- Joins a vacuum cup to the end of a robot's tool rod and leads the cup's air out to a hose.
- Datum: top face, on the rod's axis.
- Above: an M8 stud that reaches 10 mm down, through a guard disc 56 mm across.
- Below: the cup's fitting, with a G1/8 thread 7 mm long and an 18 mm shoulder that seals on a flat face.
- Sideways: a hose fitting with a 1/8 thread 6 mm long, coated with sealant, and a 14 mm collar. It must stay clear of disc and cup.
- At most 50 mm from disc to cup fitting.
- Vacuum of 0.8 bar, through at least a 4 mm passage. No air may leak toward the stud.
- Load: 5 kg hanging from the cup, at any tilt.
- 25 a year, black.

Three threads meet in one small block, and air may pass between only two of them. A piece of round 6061 bar, 28 mm across and 44 mm long, holds them all. It is faced, chamfered, drilled and tapped, then coated black.

The M8 thread at the top is 12 mm deep and its drill stops at 17 mm. The side port lies 28 mm down, so more than 6 mm of solid metal separates it from the stud's hole. From below, a G1/8 thread 9 mm deep continues as an 8.8 mm hole, 20 mm in all, and meets the side port on the axis. The passage is thus wider than the 4 mm asked for.

The diameter follows from the side port. A radius of 14 mm leaves room for 8 mm of thread before the port breaks into the middle hole. The lower end stays flat for the cup's shoulder, while the side fitting seals in its thread because the wall there is round.

The model, in CadQuery:

```python
"""Cup holder."""

import cadquery as cq

HOLDER_D = 28
HOLDER_L = 44
HOLDER_PORT = 28
G18_D, G18_PITCH = 9.73, 0.907  # pipe thread G1/8
PITCH = {8: 1.25, G18_D: G18_PITCH}


def core(size):
    """Diameter of the drill for a thread."""
    return round(size - PITCH[size] + 0.001, 1)


result = (
    cq.Workplane("XY")
    .circle(HOLDER_D / 2)
    .extrude(-HOLDER_L)
    .faces("|Z")
    .edges()
    .chamfer(1.5)
    # stud
    .faces(">Z")
    .workplane(origin=(0, 0, 0))
    .cboreHole(core(8), 8, 12, 12 + 4 * PITCH[8])
    # cup
    .faces("<Z")
    .workplane(origin=(0, 0, -HOLDER_L))
    .cboreHole(core(G18_D), G18_D, 9, HOLDER_L - HOLDER_PORT + 4)
    # side
    .copyWorkplane(cq.Workplane("YZ", origin=(HOLDER_D / 2, 0, -HOLDER_PORT)))
    .pushPoints([(0, 0)])
    .cboreHole(core(G18_D), G18_D, 8, HOLDER_D / 2)
)
```
